- Guides the carriage of a small lifting mast on an upright 20 mm ground stainless rod, in seawater, over 520 mm.
- The carriage is aluminium, 50 thick, with a 25 mm bore for the bush. There are two rods, 136 apart, with a bush on each.
- A screw drives the carriage 78 mm behind the plane of the rods, with 600 N and at most 1,200 N, at 20 mm/s.
- 20 mm is free above and below the carriage at the ends of travel.
- No grease; silt gets in.
- It must be replaceable without a press.
- 40 a year.

The off-centre drive tries to tilt the carriage, and a short bush would jam like a drawer. It sticks once friction passes its length over twice the 78 mm offset. At 58 mm overall that limit is 0.37, and acetal on wet steel stays near 0.2. A 30 mm bush would stick at 0.19.

Acetal needs no grease and doesn't corrode. Bar stock is turned in two chuckings, which is cheaper than a mould at this number.

The body is 24.9 mm, so it slides into its bore by hand. A flange of 32 x 3 stops it at the top. It stands 5 mm out below, where a groove of 23.9 root takes a standard 25 mm circlip; 1.8 mm of wall remains there.

The bore is 20.3. That play lets silt through, and forgives rods that aren't quite parallel.

The part in FreeCAD (millimetres):

```python
"""Guide bush."""

import FreeCAD as App
import Part
from FreeCAD import Vector

CARRIAGE_T = 50
GUIDE_D = 20
GUIDE_BUSH_D, GUIDE_BUSH_PLAY, GUIDE_BUSH_FLANGE, GUIDE_BUSH_L = 25, 0.3, (32, 3), 55
EDGE, PLAY = 0.5, 0.05  # lead-in chamfer and broken edge; clearance of a sliding or bonded seat
CIRCLIPS = {25: (23.9, 1.3, 1.2, 4.4, 3, 2, 4, 4.2), 35: (33, 1.6, 1.5, 5.6, 3.9, 2.5, 5, 5), 40: (37.5, 1.85, 1.75, 6, 4.4, 2.5, 5, 5.6)}
CLIP_PLAY = 0.1  # between a plate and the groove behind it


def stepped(outside, inside, edge=EDGE):
    """The half section of a turned piece with its edges broken; outside and inside run z, diameter, z, diameter, z."""
    def stairs(sizes):
        return [Vector(d / 2, 0, z) for low, d, high in zip(sizes[::2], sizes[1::2], sizes[2::2]) for z in (low, high)]
    points = stairs(outside) + stairs(inside)[::-1]
    section = []
    for a, b, c in zip(points[-1:] + points, points, points[1:] + points[:1]):
        proud = (b.x - a.x) * (c.z - b.z) > (b.z - a.z) * (c.x - b.x)
        if edge and proud:
            section += [b + (a - b).normalize() * edge, b + (c - b).normalize() * edge]
        else:
            section.append(b)
    return Part.Face(Part.makePolygon(section + section[:1]))


def groove(shaft, z, root_d, width):
    """A groove round a shaft, with its middle at z."""
    section = stepped((z - width / 2, root_d + 20, z + width / 2), (z - width / 2, root_d, z + width / 2), 0)
    return shaft.cut(section.revolve(Vector(0, 0, 0), Vector(0, 0, 1), 360))


def clip_groove(d, z, way):
    """The middle, root diameter and width of the groove for a circlip that lies at z, on the side that way gives."""
    root, width = CIRCLIPS[d][:2]
    return z + way * width / 2, root, width


d, t = GUIDE_BUSH_FLANGE
section = stepped((-GUIDE_BUSH_L, GUIDE_BUSH_D - 2 * PLAY, 0, d, t), (-GUIDE_BUSH_L, GUIDE_D + GUIDE_BUSH_PLAY, t))
bush = section.revolve(Vector(0, 0, 0), Vector(0, 0, 1), 360)
bush = groove(bush, *clip_groove(GUIDE_BUSH_D, -CARRIAGE_T - CLIP_PLAY, -1))

result = bush
Part.show(result)
```
